A measuring machine's carriage has a tall channel standing on it, and this plate closes the channel's top. The wire that balances the ram hangs from it, and a sheet cover rests above it.

All positions are from the ram's axis, y to the rear.

- Channel: aluminium, 170 mm wide, open to the front, with M4 threads in its end at x ±45, y 79 and x ±81, y 32.
- Wire: on the ram's axis, with an M6 threaded end and a nut on each side. It pulls down with 98 N, and with 196 N at the regulator's highest setting.
- Cover: carried by three standoffs with M4 studs 8 mm long, at x ±60, y 57 and x 0, y −38.
- Room inside the cover: 237 mm wide behind y 22, narrowing to 124 mm at y −88.
- It rides at the top of the moving bridge, so weight counts; 40 a year.

The wire hangs in front of the channel's open side, so the plate must reach forward from the channel and bridge its two flanges. I make it from 10 mm aluminium 6061-T6, cut by laser and then drilled and tapped in a jig.

Between the flange screws, 162 mm apart, 196 N gives 196 × 162 / 4 = 7.9 N m. Even if only a 60 mm strip, less the wire's hole, carried it, the stress would be 9 MPa. The thickness comes from the standoffs: their 8 mm studs screw in fully and end inside the plate. In aluminium it weighs about 0.6 kg; the same plate in steel would put 1.6 kg at the top of the tower.

The back is 182 mm wide and covers the channel. In front the sides taper to a narrow nose that carries the third standoff, and stay at least 20 mm inside the cover's slanted cheeks. The wire's hole is 6.6 mm, and the four channel screws pass through 4.5 mm holes.

The part in build123d (millimetres):

```python
"""Tower plate. The ram's axis stands at x = 0, y = RAM_Y; z = 0 lies 1304.5 below the plate's underside."""

from build123d import *

RAM_Y = -132
SKIN = 1.5
DRIVE_WALL = 8
TOWER_Z = 1331
GUIDE_W = 150
APRON_Y = RAM_Y + GUIDE_W / 2
SPINE_W = 170
TOP_PLATE_T = 10
TOWER_STANDOFF = 15
SPINE_Y, SPINE_Z = APRON_Y + DRIVE_WALL, (345, TOWER_Z - SKIN - TOWER_STANDOFF - TOP_PLATE_T)
Z = Vector(0, 0, 1)
CUT = Mode.SUBTRACT
PITCH = {2: 0.4, 3: 0.5, 4: 0.7, 5: 0.8, 6: 1, 8: 1.25, 10: 1.5, 20: 2.5}
CLEAR = {3: 3.4, 4: 4.5, 5: 5.5, 6: 6.6, 8: 9, 10: 11}
BOTH = (-1, 1)


def at(x, y, z, up=Z, along=None):
    """A place whose z points along up. A screw's seat has its origin under the head."""
    return Location(Plane((x, y, z), x_dir=along, z_dir=up))


def mirrored(half):
    return [*half, *[(-c[0], *c[1:]) for c in half[::-1]]]


def outline(*corners):
    """A sketch through corners (u, v) or (u, v, radius)."""
    area = sum(a[0] * b[1] - b[0] * a[1] for a, b in zip(corners, (*corners[1:], corners[0])))
    with BuildSketch() as sketch:
        Polygon(*[c[:2] for c in corners[::1 if area > 0 else -1]], align=None)
        for c in corners:
            if len(c) > 2 and c[2]:
                fillet(sketch.vertices().sort_by_distance((c[0], c[1], 0))[0], c[2])
    return sketch.sketch


def prism(plane, sketch, start, end, mode=Mode.ADD, taper=0):
    """Extrudes a sketch between two offsets of a plane."""
    if end < start and taper:
        plane, sketch, start, end = Plane(plane.origin, plane.x_dir, -plane.z_dir), sketch.mirror(Plane.XZ), -start, -end
    return extrude(plane.offset(start) * sketch, amount=end - start, dir=plane.z_dir, taper=taper, mode=mode)


def along_z(sketch, start, end, mode=Mode.ADD, taper=0):
    return prism(Plane.XY, sketch, start, end, mode, taper)


def round_bar(d, start, end, places=(Location(),), mode=Mode.ADD):
    with Locations(*[p * Pos(0, 0, (start + end) / 2) for p in places]):
        Cylinder(d / 2, abs(end - start), mode=mode)


def bore(d, start, end, places=(Location(),)):
    round_bar(d, start, end, places, CUT)


def clearance(seats, size, grip, skip=0, spot=None):
    """Clearance holes under screw heads; spot is the diameter and height of a counterbore."""
    bore(CLEAR[size], -skip, -skip - grip, seats)
    if spot:
        bore(spot[0], 0, spot[1], seats)


def tapped(seats, size, depth, skip=0, blind=True):
    """Tapped holes that begin skip under the seats. A blind one is drilled three pitches deeper."""
    bore(size, -skip, -skip - depth, seats)
    if blind:
        bore(size - PITCH[size], -skip, -skip - depth - 3 * PITCH[size], seats)


TOP_SCREWS = [at(x * s, y, SPINE_Z[1] + TOP_PLATE_T) for s in BOTH for x, y in ((45, SPINE_Y - DRIVE_WALL / 2), ((SPINE_W - DRIVE_WALL) / 2, -100))]
TOWER_SCREWS = [at(x, y, TOWER_Z) for x, y in ((-60, -75), (60, -75), (0, -170))]

with BuildPart() as plate:
    top = SPINE_Z[1] + TOP_PLATE_T
    along_z(outline(*mirrored([(SPINE_W / 2 + 6, SPINE_Y + 6, 6), (SPINE_W / 2 + 6, -115, 10), (20, -185, 10)])), SPINE_Z[1], top)
    clearance(TOP_SCREWS, 4, TOP_PLATE_T)
    clearance([at(0, RAM_Y, top)], 6, TOP_PLATE_T)  # the balance wire hangs here
    tapped(TOWER_SCREWS, 4, TOP_PLATE_T, TOWER_Z - top, False)

result = plate.part
```
